This rod joins the handle of a hand stamp to its printing head and moves 30 mm up and down in an 8.2 mm collar bore; it carries pushes of 150 N and a spring's pull of up to 31 N. Measured up from the top of the head's bridge, which is 4.6 mm thick with a 5.5 mm hole countersunk below to 7.9 mm, the handle's floor rests at 80.2 mm, has a 4.4 mm hole and is clamped by an M4 screw. A catch plate 1.2 mm thick has its underside at 1.25 mm with the rod up; it must slip 0.75 mm into the rod when that is 13 or 21 mm down, hold it there against the spring, and be thrown out by a push on the handle. 20,000 rods are made a year.

Everything here is round, so I turn it from 8 mm bright mild steel bar, which needs no work on its running surface except plating. Mild steel can also be riveted: the knurled 5.5 mm spigot is upset into the bridge's countersink, which stops it from pulling out, while the shoulder takes the push.

Two grooves, 6.5 mm across at the floor and 2 mm wide, start 14.25 and 22.25 mm above the bridge, where the catch finds them at 13 and 21 mm of travel. The lower flank is square and holds the catch against the spring. The upper flank slopes at 45°, so a push on the handle drives the catch out.

At 150 N the groove's section carries 150 / 33 = 4.5 MPa. The top is tapped M4, 10 mm deep.

The model, in CadQuery:

```python
"""Rod, as riveted into the head; riveted = False gives it as turned.

z counts up from the stamp's underside, with the rod up: the top of the head's bridge is at z = 65.8.
"""

import cadquery as cq

LINTEL = 67
RETAINER_T = 1.2
AXIS_Z = 45
BRIDGE_LOW = 16.2
BRIDGE_TOP = LINTEL - RETAINER_T - AXIS_Z
ROD_D, ROD_TOP, ROD_SPIGOT, GROOVE_D, GROOVE_W = 8, 146, 5.5, 6.5, 2
LOCKS = (13, 21)  # the rod's travel down to each place where the catch can hold it
CATCH_Z = LINTEL + 0.05


def lathe(corners):
    """Revolves corners (r, z) about z."""
    return cq.Workplane("XZ").polyline(corners).close().revolve(360, (0, 0, 0), (0, 1, 0))


ROD_LOW, ROD_SHOULDER = AXIS_Z + BRIDGE_LOW, AXIS_Z + BRIDGE_TOP
ROD_GROOVES = [CATCH_Z + lock for lock in LOCKS]
ROD_END_D, ROD_SINK, ROD_PROUD, ROD_CHAMFER, ROD_TAP = ROD_SPIGOT - 0.05, 1.2, 0.7, 0.5, 10
GROOVE_RAMP = (ROD_D - GROOVE_D) / 2  # the upper flank, at 45 degrees, drives the catch down and out
riveted = True

r, spigot = ROD_D / 2, (ROD_SPIGOT if riveted else ROD_END_D) / 2
end = [(0, ROD_LOW), (spigot + ROD_SINK, ROD_LOW), (spigot, ROD_LOW + ROD_SINK)] if riveted else [(0, ROD_LOW - ROD_PROUD), (spigot, ROD_LOW - ROD_PROUD)]
grooves = [c for z in ROD_GROOVES for c in ((r, z), (GROOVE_D / 2, z), (GROOVE_D / 2, z + GROOVE_W), (r, z + GROOVE_W + GROOVE_RAMP))]

result = lathe([*end, (spigot, ROD_SHOULDER), (r, ROD_SHOULDER), *grooves, (r, ROD_TOP - ROD_CHAMFER), (r - ROD_CHAMFER, ROD_TOP),
                (2, ROD_TOP), (2, ROD_TOP - ROD_TAP), (0, ROD_TOP - ROD_TAP)])
```
